- Fixed upper half of a small swivel caster under a robot.
- Datum: the swivel axis and the plate's top face.
- Above: four hexagon spacers, 4.7 mm across flats with M3 threads, on a 30 × 24 mm pattern. Screws come from below.
- Below: sixteen 3 mm steel balls on a 16.5 mm circle, their centres 2.7 mm down. They run between this part and a turning fork, whose top is 3.2 mm down.
- A rivet on the axis, with a 4.8 mm tail, holds the fork on and is upset on top of this part, to a head 8 mm across and 1 mm high.
- Load: 8 N upward, 16 mm off the axis, from any side.
- Free swivelling for the life of a school kit, indoors; 20,000 a year.

The balls need a hard-wearing track and the price allows no machining, so the plate is pressed from 1 mm DC01 steel and zinc plated. At 20,000 a year the press tool pays.

The middle is dished by 1.5 mm. This puts its underside 2.5 mm down, 0.7 mm above the fork, and sinks the upset rivet below the top face.

A ring groove is pressed up into the dish over the balls. Its radius is 0.1 mm more than the ball's and its flanks slope at 40°, so it carries the balls' push and also keeps the fork centred. The 8 N acts outside the ball circle and tips the fork: the near balls push with up to 8 × 16 / 8.25 = 15.5 N, and the rivet pulls back with 7.5 N. The grooves are greased and left as pressed.

The outline is 38 × 32 mm with waisted ends. It leaves about 2 mm of steel round the 3.6 mm screw holes, which give M3 screws some room to find their spacers. The rivet's hole is 4.9 mm, close on its tail.

The part in build123d (millimetres):

```python
"""Caster plate."""

from math import cos, radians, tan
from build123d import *

CASTER_SHEET = 1
PLATE_L, PLATE_W, PLATE_R, PLATE_WAIST = 38, 32, 4, 2
CASTER_HOLES, CASTER_HOLE_D = (30, 24), 3.6
PLATE_DISH, PLATE_DISH_D, PLATE_DISH_FLOOR_D = 1.5, 29.6, 25.4
RACE_D = 16.5
RACE_SLOPE = 40
RACE_PLAY = 0.1  # groove radius over the ball's; the grooves are greased and left as pressed
BALL_D = 3
BALL_LEVEL = -2.7
PRESS_R = 1.5  # middle of the sheet
KING_TAIL_D = 4.8
RIVET_PLAY = 0.1  # in the pierced holes
PLATE_FLOOR = -PLATE_DISH - CASTER_SHEET


def both_sides(points):
    """The points and their mirror images across the y axis."""
    return sorted({(way * x, y) for x, y in points for way in (-1, 1)})


def caster_holes(at):
    return both_sides([(CASTER_HOLES[0] / 2, at + way * CASTER_HOLES[1] / 2) for way in (-1, 1)])


def pressed_section(points, radii):
    """A sheet's section about its middle line, for revolving."""
    with BuildSketch(Plane.XZ, mode=Mode.PRIVATE) as section:
        with BuildLine():
            FilletPolyline(*points, radius=radii)
        trace(line_width=CASTER_SHEET)
    return section.sketch


def race(land, way):
    """The middle line of a ball groove pressed up (1) or down (-1) from the level land, and its radii."""
    r = BALL_D / 2 + RACE_PLAY + CASTER_SHEET / 2
    apex = BALL_LEVEL + way * (r / cos(radians(RACE_SLOPE)) - RACE_PLAY)
    run = abs(apex - land) / tan(radians(RACE_SLOPE))
    return [(0, land), (RACE_D / 2 - run, land), (RACE_D / 2, apex), (RACE_D / 2 + run, land)], [PRESS_R, r, PRESS_R]


def plate_form():
    """The plate's pressed shape, before it is trimmed and pierced."""
    flange, floor = -CASTER_SHEET / 2, PLATE_FLOOR + CASTER_SHEET / 2
    points, radii = race(floor, 1)
    with BuildPart(mode=Mode.PRIVATE) as form:
        revolve(pressed_section(points + [(PLATE_DISH_FLOOR_D / 2, floor), (PLATE_DISH_D / 2, flange), (PLATE_L, flange)], radii + 2 * [PRESS_R]), Axis.Z)
    return form.part


x, y = PLATE_L / 2, PLATE_W / 2
with BuildPart() as plate:
    add(plate_form())
    with BuildSketch() as plan:
        with BuildLine():
            for way in (-1, 1):
                Line((-x - PLATE_WAIST, way * y), (x + PLATE_WAIST, way * y))
                ThreePointArc((way * (x + PLATE_WAIST), -y), (way * (x - PLATE_WAIST), 0), (way * (x + PLATE_WAIST), y))
        make_face()
        fillet(plan.vertices(), PLATE_R)
    extrude(amount=2 * PLATE_FLOOR, mode=Mode.INTERSECT)
    with Locations(caster_holes(0)):
        Hole(CASTER_HOLE_D / 2)
    Hole((KING_TAIL_D + RIVET_PLAY) / 2)

result = plate.part
```
